This piece closes the front of a 750 W servo motor, carries its front bearing and bolts it to the machine. We need 20,000 a year. Datum: shaft axis and machine face, z rearward.

- Machine: 80 mm square face, pilot 70 h7 reaching to z = -3, four M6 screws on a 90 mm circle at the corners, heads 10 mm across.
- Bearing 47 × 14 mm, from z = 3 to 17. A plate presses its outer ring forward with three M3 × 10 screws on a 55 mm circle.
- Shaft seal 30 × 4 mm, fitted from the front.
- Motor frame: joint at z = 17.5, bore 75 mm, O-ring of 1 mm cord. Four M4 screws at x = ±22.5, y = ±36 reach forward to z = 11.2.
- The winding begins at z = 21.5, inside radius 35.1.

The bearing brings 477 N radially and 98 N rearward; torque peaks at 7.2 N m. The joint must be watertight.

At 20,000 a year a die pays, so the shield is cast in A380 and machined only where it seats something. The die parts at the back of the 8 mm flange, and the outside has 1.5° of draft.

The rearward push would lift the bearing off its shoulder, so the plate must clamp it. The bore stops at z = 16.8 and leaves the outer ring 0.2 mm proud; the plate then bears on the ring, not on the casting.

Six pockets leave a bearing boss tied to the rim by ribs. Three ribs widen toward the bore, to about 6.8 mm at the screws, to hold the M3 threads. These begin under 2 mm counterbores, which give the short screws more length to stretch.

The seal stops on a thin ledge at z = 1.2. A 74.98 mm spigot centres the frame, and its groove squeezes the O-ring by 25 %. The corner notches have a 5.3 mm radius about each machine screw, just enough for its head. Core pins thin the heavy corners.

The part in CadQuery (millimetres):

```python
"""Front shield."""

from math import cos, radians, sin, tan
import cadquery as cq

SQUARE = 80
FLAT = 53  # width of each flat between the corner notches
EDGE_R = 3
NOTCH_R = 5.3
DRAFT = 1.5  # outside of the die castings
CORE_DRAFT = 2.5  # inside of the die castings
STOCK = 0.5  # on cast faces that are turned
FLANGE_T = 8
FRAME_Z0 = 17.5
FLANGE_CORNER = 5
PILOT_D = 69.98
PILOT_H = 3
MOUNT_PCD = 90
MOUNT_HOLE_D = 6.6
SCREW_PCD = 85
SCREW_ANGLE = 32  # from the middle of a flat
BODY_TAP_DEPTH = 8.5
M3_CLEAR = 3.4
TAPS = {2: (0.4, 1.6), 2.5: (0.45, 2.05), 3: (0.5, 2.5), 4: (0.7, 3.3), 5: (0.8, 4.2), 6: (1, 5)}  # pitch, tap drill
DRILL_POINT = 140
LEAD_IN = 0.5
SMALL_BORE = 75  # front of the frame
SPIGOT_PLAY = 0.02  # in the frame, where the spigots set the bearings in line
SPIGOT_L = 3.5
GROOVE_W = 1.3
GROOVE_DEPTH = 0.75  # under the bore
GROOVE_AT = 0.9  # from the joint face
FRONT_BEARING = (20, 47, 14)
SEAL = (20, 30, 4)
FRONT_BEARING_Z = 3
SEAL_Z = -2.8
LEDGE_R = 12.5  # the seal goes in from outside, against this ledge
LEDGE_Z = (SEAL_Z + SEAL[2], FRONT_BEARING_Z - 0.7)
PLATE_Z = FRONT_BEARING_Z + FRONT_BEARING[2]
BOSS_Z = PLATE_Z - 0.2  # the outer ring stands proud at its least width too, so that the plate clamps it
PLATE_BORE = 42
PLATE_PCD = 55
PLATE_COUNTERBORE = (M3_CLEAR, 2)  # diameter and depth, over each thread: the screws stretch over 1.2 diameters
PLATE_TAP_DEPTH = 9.5
ROOM_R = 35.3
RIB_T = 2.4
FIRST_RIB = 15
FRONT_BOSS_R = 26.5
PLATE_RIB_W = (9, RIB_T)  # the three ribs that take the plate's screws, at the bearing's bore and at the wall: 1.5 beside each counterbore
FRONT_FLOOR_Z = 0.5


def polar(r, angle):
    return r * cos(radians(angle)), r * sin(radians(angle))


def slope(angle):
    return tan(radians(angle))


BODY_SCREWS = [polar(SCREW_PCD / 2, a + s * SCREW_ANGLE) for a in (90, 270) for s in (-1, 1)]
COVER_SCREWS = [polar(SCREW_PCD / 2, a - SCREW_ANGLE) for a in (0, 180)]
JACK_HOLES = [polar(SCREW_PCD / 2, a + SCREW_ANGLE) for a in (0, 180)]  # both sets are named after screws at the motor's rear; in this shield they only place core pins
EAR_CORNERS = COVER_SCREWS + JACK_HOLES
MOUNT_HOLES = [polar(MOUNT_PCD / 2, a) for a in range(45, 360, 90)]
PLATE_SCREWS = [polar(PLATE_PCD / 2, FIRST_RIB + a) for a in range(0, 360, 120)]


def turned(profile, radius=0):
    """The solid of an (r, z) outline turned about z; radius rounds the corners between its two ends."""
    ends = (min(z for _, z in profile), max(z for _, z in profile))
    outline = cq.Sketch().polygon([*profile, profile[0]])
    if radius:
        between = cq.selectors.BoxSelector((0.01, ends[0] + 0.01, -1), (BEYOND, ends[1] - 0.01, 1))
        outline = outline.vertices(between).fillet(radius).reset()
    return cq.Workplane("XZ").placeSketch(outline).revolve(360, (0, 0, 0), (0, 1, 0))


def drill_depth(size, depth):
    """Full-diameter depth of the drilled hole under a thread."""
    return round(depth + 1.6 * TAPS[size][0], 1)


def tapped(size, depth):
    """A blind thread that goes down from z = 0, with the drilled hole under it."""
    r, deep = TAPS[size][1] / 2, drill_depth(size, depth)
    return turned([(0, 0.5), (size / 2, 0.5), (size / 2, -depth), (r, -depth), (r, -deep), (0, -deep - r / slope(DRILL_POINT / 2))])


def core_pin(d, depth):
    """A cored hole that goes down from z = 0."""
    pin = cq.Solid.makeCone(d / 2 - depth * slope(CORE_DRAFT), d / 2, depth, pnt=cq.Vector(0, 0, -depth))
    return cq.Workplane(obj=pin).faces("<Z").edges().fillet(0.6)


def placed(tool, points, z):
    """Copies of a tool at the given points, with its origin at height z."""
    return (
        cq.Workplane("XY", origin=(0, 0, z))
        .pushPoints(points)
        .eachpoint(lambda loc: tool.val().moved(loc), True)
    )


def spigot(bore, z, way, play=SPIGOT_PLAY):
    """Outline of a spigot with its O-ring groove, from the joint face at z to its tip."""
    r, root = (bore - play) / 2, bore / 2 - GROOVE_DEPTH
    steps = [(r, 0), (r, GROOVE_AT), (root, GROOVE_AT), (root, GROOVE_AT + GROOVE_W), (r, GROOVE_AT + GROOVE_W), (r, SPIGOT_L - LEAD_IN), (r - LEAD_IN, SPIGOT_L)]
    return [(radius, z + way * along) for radius, along in steps]


def body_section():
    """The square with its four corners notched for the mounting screws."""
    s, f = SQUARE / 2, FLAT / 2
    corners = [
        (s, -f), (s, f), (f, f), (f, s), (-f, s), (-f, f),
        (-s, f), (-s, -f), (-f, -f), (-f, -s), (f, -s), (f, -f),
    ]
    notches = cq.selectors.BoxSelector((-f - 0.1, -f - 0.1, -1), (f + 0.1, f + 0.1, 1))
    return (
        cq.Sketch()
        .polygon([*corners, corners[0]])
        .vertices(notches)
        .fillet(NOTCH_R)
        .reset()
        .vertices(">X or <X or >Y or <Y")
        .fillet(EDGE_R)
        .reset()
    )


BEYOND = SQUARE  # a radius outside every casting
SEAL_BORE = [(SEAL[1] / 2 + LEAD_IN, -PILOT_H), (SEAL[1] / 2, LEAD_IN - PILOT_H), (SEAL[1] / 2, LEDGE_Z[0]), (LEDGE_R, LEDGE_Z[0])]
FRONT_FACE = [SEAL_BORE[0], (PILOT_D / 2 - LEAD_IN, -PILOT_H), (PILOT_D / 2, LEAD_IN - PILOT_H), (PILOT_D / 2, 0)]
FRONT_BORES = [
    (ROOM_R, FRAME_Z0 + SPIGOT_L), (ROOM_R, BOSS_Z),
    (FRONT_BEARING[1] / 2 + LEAD_IN, BOSS_Z), (FRONT_BEARING[1] / 2, BOSS_Z - LEAD_IN), (FRONT_BEARING[1] / 2, FRONT_BEARING_Z),
    (PLATE_BORE / 2, FRONT_BEARING_Z), (PLATE_BORE / 2, LEDGE_Z[1]), (LEDGE_R, LEDGE_Z[1]),
]


def front_shield_casting():
    """As it leaves the die, which parts at the back of the flange plate."""
    top, nose, boss = FRAME_Z0 + SPIGOT_L + STOCK, -PILOT_H - STOCK, BOSS_Z + STOCK
    plate = (
        cq.Sketch()
        .rect(SQUARE, SQUARE)
        .vertices()
        .chamfer(FLANGE_CORNER)
        .reset()
        .vertices()
        .fillet(1.5)
        .reset()
    )
    flange = cq.Workplane("XY", origin=(0, 0, FLANGE_T)).placeSketch(plate).extrude(-FLANGE_T - STOCK, taper=DRAFT)
    body = cq.Workplane("XY", origin=(0, 0, FLANGE_T)).placeSketch(body_section()).extrude(FRAME_Z0 + STOCK - FLANGE_T, taper=DRAFT)
    pilot, ring = PILOT_D / 2 + 0.4, SMALL_BORE / 2 + 0.4
    core = turned([(0, nose), (pilot, nose), (pilot + 0.2, -STOCK), (pilot + 2, -STOCK), (ring + 1.5, FRAME_Z0 + STOCK), (ring + 0.2, FRAME_Z0 + STOCK), (ring, top), (0, top)], 0.6)
    casting = flange.union(body).union(core)
    # Cored bores for the bearing and the seal
    bearing, seal, ledge = FRONT_BEARING[1] / 2, SEAL[1] / 2, LEDGE_Z[0] - STOCK
    casting = casting.cut(
        turned([(0, top), (ROOM_R - 0.2, top), (ROOM_R - 0.45, boss), (bearing - 0.25, boss), (bearing - 0.85, FRONT_BEARING_Z + STOCK), (LEDGE_R - 0.4, FRONT_BEARING_Z + STOCK),
                (LEDGE_R - 0.55, ledge), (seal - 0.55, ledge), (seal - 0.3, nose), (0, nose)], 0.55)
    )
    # Six pockets leave the bearing boss, its ribs and three screw bosses
    flank = [(bearing, PLATE_RIB_W[0] / 2), (ROOM_R, PLATE_RIB_W[1] / 2)]
    wedge = [(x, -y) for x, y in flank] + flank[::-1]
    sectors = (
        cq.Sketch()
        .circle(ROOM_R - 1.1)
        .circle(FRONT_BOSS_R, mode="s")
        .parray(FRONT_BOSS_R, 0, 360, 6)
        .rect(20, RIB_T, mode="s")
        .reset()
        .parray(0, 0, 360, 3)
        .polygon([*wedge, wedge[0]], mode="s")
        .reset()
        .vertices()
        .fillet(2.2)
        .reset()
    )
    pockets = (
        cq.Workplane("XY", origin=(0, 0, boss))
        .placeSketch(sectors)
        .extrude(FRONT_FLOOR_Z - boss, taper=CORE_DRAFT)
        .faces("<Z")
        .edges()
        .fillet(1)
        .rotate((0, 0, 0), (0, 0, 1), FIRST_RIB)
    )
    casting = casting.cut(pockets)
    # Core pins thin the heavy corners from both sides
    front_pin = core_pin(4.6, 5.5).rotate((0, 0, 0), (1, 0, 0), 180)
    return (
        casting
        .cut(placed(core_pin(TAPS[4][1] - 0.2, BODY_TAP_DEPTH), BODY_SCREWS, FRAME_Z0 + STOCK))
        .cut(placed(core_pin(4.2, 11), EAR_CORNERS, FRAME_Z0 + STOCK))
        .cut(placed(front_pin, BODY_SCREWS + EAR_CORNERS, -STOCK))
        .cut(placed(core_pin(MOUNT_HOLE_D - 0.4, FLANGE_T + STOCK + 1), MOUNT_HOLES, FLANGE_T))
    )


machined = turned([*FRONT_FACE, (BEYOND, 0), (BEYOND, FRAME_Z0), *spigot(SMALL_BORE, FRAME_Z0, 1), *FRONT_BORES, *SEAL_BORE[:0:-1]])
mount_holes = cq.Workplane("XY").pushPoints(MOUNT_HOLES).circle(MOUNT_HOLE_D / 2).extrude(FLANGE_T)
counterbores = (
    cq.Workplane("XY", origin=(0, 0, BOSS_Z))
    .pushPoints(PLATE_SCREWS)
    .circle(PLATE_COUNTERBORE[0] / 2)
    .extrude(-PLATE_COUNTERBORE[1])
)

shield = (
    front_shield_casting()
    .intersect(machined)
    .cut(mount_holes)
    .cut(placed(tapped(4, BODY_TAP_DEPTH), BODY_SCREWS, FRAME_Z0))
    .cut(placed(tapped(3, PLATE_TAP_DEPTH), PLATE_SCREWS, BOSS_Z))
    .cut(counterbores)
)

result = shield
```
